We need the bracket that carries a container corner out from a carrier's main girder. Measure x from the centreline and z from the ground.

- The girder's web face is at x = 456.
- A 12 mm deck has its underside at z = 1,638 and ends at x = 1,260. A 10 mm floor plate has its top at z = 1,420. Both can be welded to; at least 280 mm of floor is uncut at each bracket.
- The outer wall's inner face is at x = 1,542. A rail laps inside it from z = 2,000 up.
- A sloping guide needs backing; its rear face runs from (1,240, 1,650) to (1,470, 2,152).

The corner presses down with 88 kN at x = 1,130; allow double for a hard landing. Air must pass along the box between guide and wall. Outdoors, salt rain. 480 a year.

The load stands 674 mm from the girder: 88 × 0.674 = 59 kN m. A 20 mm plate 218 mm deep would see about 375 MPa on its own, above the yield of S355. So it is welded along the deck and the floor, which become its flanges. Over their 229 mm spacing the moment makes 260 kN, or 93 MPa in 280 × 10 mm of floor; a hard landing doubles that.

One flat laser-cut plate does all the jobs. Outside the deck's edge it rises between guide and wall. Its sloping edge follows the guide's rear face, so a box that lands off line pushes against a backed plate. It stops at z = 1,990, 10 mm below the rail. A 100 mm hole at (1,420, 1,700) vents the side box, well outboard of the highly bent root. There are no bends and no machining; it is painted with the welded frame.

The model, in build123d:

```python
"""Outrigger, drawn flat: X is the brief's x, Y is its height z, and the thickness lies along Z, half to each side of 0."""

from build123d import *

HALF_WIDTH = 1550
SILL = 1410
DECK = 1650
LEDGE = 2040
RAIL_TOP = 2160
WALL_T = 8
DECK_T = 12
WALL_IN, UNDER_DECK, DECK_HALF = HALF_WIDTH - WALL_T, DECK - DECK_T, 1260
RAIL_LAP, RAIL_IN, GUIDE_FOOT = 40, 1470, 1240  # the guides stand 2500 apart at the seats, for an ISO 668 container of 2438
GIRDER_X = 450
WEB_T = 12
WEB_OUT = GIRDER_X + WEB_T / 2
OUTRIGGER_T = 20
BELLY_T = 10
BELLY_TOP = SILL + BELLY_T
CUT = Mode.SUBTRACT


def outline(*corners):
    """A polygon; a third number rounds that corner."""
    with BuildSketch() as sketch:
        Polygon(*[c[:2] for c in corners], align=None)
        for corner in corners:
            if len(corner) > 2 and corner[2]:
                fillet(sketch.vertices().sort_by_distance((*corner[:2], 0))[0], corner[2])
    return sketch.sketch


def guide_x(z):
    """Where the side guide's back face lies."""
    return GUIDE_FOOT + (z - DECK) * (RAIL_IN - GUIDE_FOOT) / (RAIL_TOP - WALL_T - DECK)


top = LEDGE - RAIL_LAP - 10
heel = DECK + (DECK_HALF - GUIDE_FOOT) / (guide_x(DECK + 1) - GUIDE_FOOT)
with BuildPart() as rigger:
    with BuildSketch():
        add(outline((WEB_OUT, BELLY_TOP), (WALL_IN, BELLY_TOP), (WALL_IN, top), (guide_x(top), top), (DECK_HALF, heel), (DECK_HALF, UNDER_DECK), (WEB_OUT, UNDER_DECK)))
        with Locations((1420, 1700)):  # vents the side box
            Circle(50, mode=CUT)
    extrude(amount=OUTRIGGER_T / 2, both=True)

result = rigger.part
```
